A drone's ball dispenser has a rotor on a vertical axis, driven from below by a gearmotor. Design the shaft between them. From the floor's top face, the motor's 6 mm shaft with its flat stands 12 mm high, and a set screw can be reached from the side at 7 mm. Two 698 bearings (8 x 19 x 6 mm, inner ring 11.5 mm outside) sit at 21 to 27 and 33 to 39 mm inside a housing bored 17 mm below them. A lip seal for 8 mm runs at 41 to 47 mm. The rotor has an 8 mm bore up to 63 mm, is driven by a 3 mm cross pin at 50.6 mm and is held down by an M4 screw from above. Torque is 0.7 N m, or 1.5 stalled. Damp and dust are normal; 60 a year.

Damp and a running seal call for stainless, and 303 turns well. The shaft is turned from both ends, cross-drilled in a jig and ground where bearings and seal run.

The lower end is a 14 mm coupling from 1 to 19 mm, inside the 17 mm bore. It is bored 6 mm for the motor's shaft, 13 mm deep so that the shaft doesn't bottom, with an M4 set screw at 7 mm for the flat. A 10.6 mm shoulder carries the lower bearing's inner ring without touching its outer one.

The journal is 7.99 mm, and a circlip groove right above the upper bearing holds the stack. Above that the shaft drops to 7.96 mm, so bearings and rotor slide on. A 3.1 mm hole takes the cross pin, and the top is tapped M4, 8 mm deep. At 1.5 N m the weakest section, at the cross hole, sees about 23 MPa in shear, so the bearings' bore sets the diameter and not strength.

CAD program (OpenSCAD, mm):

```openscad
// Disc shaft.

$fn = 96;

SEAT_G5 = -0.01;
CIRCLIP_8 = [7.6, 10.6, 0.8];
BEARING_698 = [8, 19, 6, 11.5];
DISC_BEARING_Z = [21, 33];  // from the floor's top
COUPLING_D = 14;
COUPLING_Z = [1, 19];
SET_SCREW_Z = 7;
SPINDLE_TOP = 63;
SPINDLE_D = 7.96;
DRIVE_PIN_Z = 50.6;
DRIVE_PIN_HOLE = 3.1;
GEARMOTOR_SHAFT_D = 6;
eps = 0.01;

// A solid of revolution with the groove for a clip.
module turned_shaft(profile, groove_z, clip) {
    rotate_extrude()
        difference() {
            polygon(concat(
                [[0, profile[0][1]]],
                profile,
                [[0, profile[len(profile) - 1][1]]]
            ));
            translate([clip[0] / 2, groove_z - clip[2] - 0.05])
                square([(clip[1] - clip[0]) / 2, clip[2] + 0.05]);
        }
}

SPINDLE_CLIP_Z = DISC_BEARING_Z[1] + BEARING_698[2];
SPINDLE_JOURNAL = BEARING_698[0] + SEAT_G5;
SPINDLE_PROFILE = [
    [SPINDLE_D / 2 - 0.5, SPINDLE_TOP],
    [SPINDLE_D / 2, SPINDLE_TOP - 1],
    [SPINDLE_D / 2, SPINDLE_CLIP_Z + 0.6],
    [SPINDLE_JOURNAL / 2, SPINDLE_CLIP_Z + 0.2],
    [SPINDLE_JOURNAL / 2, DISC_BEARING_Z[0]],
    [5.3, DISC_BEARING_Z[0]],
    [5.3, COUPLING_Z[1]],
    [COUPLING_D / 2, COUPLING_Z[1]],
    [COUPLING_D / 2, COUPLING_Z[0]]
];
COUPLING_DEPTH = 13;
SPINDLE_TAP = 8;

difference() {
    turned_shaft(SPINDLE_PROFILE, SPINDLE_CLIP_Z + CIRCLIP_8[2] + 0.05, CIRCLIP_8);

    // gearmotor shaft bore
    translate([0, 0, COUPLING_Z[0] - eps])
        cylinder(d = GEARMOTOR_SHAFT_D, h = COUPLING_DEPTH + eps);

    // set screw
    translate([0, 0, SET_SCREW_Z])
        rotate([0, 90, 0])
            cylinder(d = 4, h = COUPLING_D);

    // tapped hole in the top
    translate([0, 0, SPINDLE_TOP - SPINDLE_TAP])
        cylinder(d = 4, h = SPINDLE_TAP + eps);
    translate([0, 0, SPINDLE_TOP - SPINDLE_TAP - 2])
        cylinder(d = 3.3, h = SPINDLE_TAP + 2 + eps);

    // drive pin
    translate([0, 0, DRIVE_PIN_Z])
        rotate([0, 90, 0])
            cylinder(d = DRIVE_PIN_HOLE, h = COUPLING_D, center = true);
}
```
